Our rover's body is held level by stiff tension springs, hooked to three anchors on each side. That makes 3,000 anchors a year, all to one drawing.

Each anchor stands on a 3 mm plate with a 3.2 mm hole. Behind two of the plates there is 11 mm of free depth. Behind the third lies a spacer with an M3 thread, 7 mm deep. The springs are 6.5 mm outside, of 0.9 mm wire, with end loops 4.7 mm inside. The third anchor takes two loops side by side.

A spring pulls with up to 22 N, parallel to the plate, and its coils must not rub on the plate. Loops are put on and taken off by hand. A 5.5 mm spanner is in the kit.

One drawing has to suit a nut behind two plates and a tapped spacer behind the third, so the post carries its own M3 stud. At 8 mm long it passes 3 mm of plate and a 4 mm locknut, or bites 5 mm into the spacer.

I turn it from 5.5 mm hexagon brass bar, stud first, so that the foot fits the spanner. The neck is 2.2 mm long for two 0.9 mm wires. The head is 4.5 mm across, just under the loop's 4.7. The 3.1 mm foot holds even the inner of two loops 3.7 mm off the plate, so a coil of 3.25 mm radius clears it.

The outer loop pulls 4.7 mm off the plate: 22 x 4.7 = 103 N mm. If the foot gave no support, the stud's 2.3 mm relief would see 103 / 1.19 = 87 MPa, which free-cutting brass bears. The relief also lets the foot seat flat.

The part in CadQuery (millimetres):

```python
"""Lever post."""

import math

import cadquery as cq

M3 = 3
POST_AF = 5.5  # hexagon bar; a spring's loop slips over a post's head and lies in the neck behind it
LEVER_POST = {"foot": 3.1, "neck_d": 2.5, "neck": 2.2, "head_d": 4.5, "head": 1.3}
STUD_L, STUD_LEAD, RELIEF_D, RELIEF_L = 8, 0.4, 2.3, 1.5  # the lever post's M3 stud
EDGE_BREAK = 0.2


def headed_post(sizes):
    """It stands on its hexagon foot at z = 0."""
    return (
        cq.Workplane("XY")
        .polygon(6, POST_AF / math.cos(math.pi / 6))
        .extrude(sizes["foot"])
        .faces(">Z")
        .workplane()
        .circle(sizes["neck_d"] / 2)
        .extrude(sizes["neck"])
        .faces(">Z")
        .workplane()
        .circle(sizes["head_d"] / 2)
        .extrude(sizes["head"])
        .faces(">Z")
        .edges()
        .chamfer(EDGE_BREAK)
    )


result = (
    headed_post(LEVER_POST)
    .faces("<Z")
    .workplane()
    .circle(RELIEF_D / 2)
    .extrude(RELIEF_L)
    .faces("<Z")
    .workplane()
    .circle(M3 / 2)
    .extrude(STUD_L - RELIEF_L)
    .faces("<Z")
    .edges()
    .chamfer(STUD_LEAD)
)
```
